Design the bolt that a sliding bevel's blade pivots and slides on, and that clamps the stock's two cheeks onto the blade when a wing nut is tightened.

The stack, in mm from the face under the bolt head:
- 0 to 1.8: metal plate, hole 8 square with 1 mm corner radii. It must stop the bolt turning.
- 1.8 to 5.2: wooden cheek, 8 mm hole.
- 5.2 to 6.8: slit with the blade, whose slot is 8 wide.
- 6.8 to 10.2: wooden cheek, 8 mm hole.
- 10.2 to 12: metal plate, 7 mm hole.
- 12 to 13: M5 washer, 5.3 bore; then an M5 wing nut, 5 high.

Tightening closes the stack by 0.2 mm, and nothing may bottom first. The nut takes 1 N m, giving about 1,000 N. The head has 2.5 mm of height before it would stand out of the stock. Damp workshops; 20,000 a year.

Each length of this bolt has its own job. The head is 13 mm across and 1.8 high, so it lies 0.7 below the stock's face. A 7.8 mm square neck keys into the plate. It is 1.6 long, so it stops short of the wood.

The blade should run on a smooth cylinder, so the 7.6 mm shank goes on to 9 mm, which is 2.2 into the far cheek. A 2.3 mm taper then drops to 5 mm. Where it enters the front plate it is 6.2 across in a 7 mm hole, so the cheeks can close freely. The M5 end reaches 19 mm, 1 mm past the nut, with a 0.5 chamfer to start it. The thread sees 1,000 / 14.2 = 70 MPa, easy for low-carbon C10C.

At this volume I cold form it and roll the thread; turning from 13 mm bar would waste two thirds of the metal. Brass plating matches the plates, but only slows rust.

CAD program (FreeCAD, mm):

```python
"""Pivot bolt."""

import FreeCAD as App
import Part
from FreeCAD import Vector

PIVOT_HOLE = 8  # both cheeks carry the bolt's plain shank
PLATE_T = 1.8
KEY_HOLE, KEY_R = PIVOT_HOLE, 1  # square hole in the rear plate
SLOT_W = 8
THREAD = 5
BOLT_L = 19
HEAD_D, HEAD_H, HEAD_R = 13, 1.8, 0.8  # lies below the stock's rear face
NECK_W, NECK_H = KEY_HOLE - 0.2, PLATE_T - 0.2  # square neck
SHANK_D, SHANK_L = SLOT_W - 0.4, 9  # runs through the slot into the front cheek
TAPER_L = 2.3  # stays clear of front plate and washer, so that the nut squeezes the cheeks
TIP_CHAMFER = 0.5

head = Part.makeCylinder(HEAD_D / 2, HEAD_H, Vector(0, 0, -HEAD_H))
rim = [e for e in head.Edges if e.BoundBox.ZMax < -HEAD_H / 2]
head = head.makeFillet(HEAD_R, rim)

shank = Part.makeCylinder(SHANK_D / 2, SHANK_L)
taper = Part.makeCone(SHANK_D / 2, THREAD / 2, TAPER_L, Vector(0, 0, SHANK_L))
thread = Part.makeCylinder(
    THREAD / 2,
    BOLT_L - TIP_CHAMFER - SHANK_L - TAPER_L,
    Vector(0, 0, SHANK_L + TAPER_L),
)
tip = Part.makeCone(
    THREAD / 2,
    THREAD / 2 - TIP_CHAMFER,
    TIP_CHAMFER,
    Vector(0, 0, BOLT_L - TIP_CHAMFER),
)

neck = Part.makeBox(NECK_W, NECK_W, NECK_H, Vector(-NECK_W / 2, -NECK_W / 2, 0))
corners = [e for e in neck.Edges if e.BoundBox.ZLength > NECK_H / 2]
neck = neck.makeFillet(KEY_R, corners)

result = head.multiFuse([shank, taper, thread, tip, neck]).removeSplitter()
Part.show(result)
```
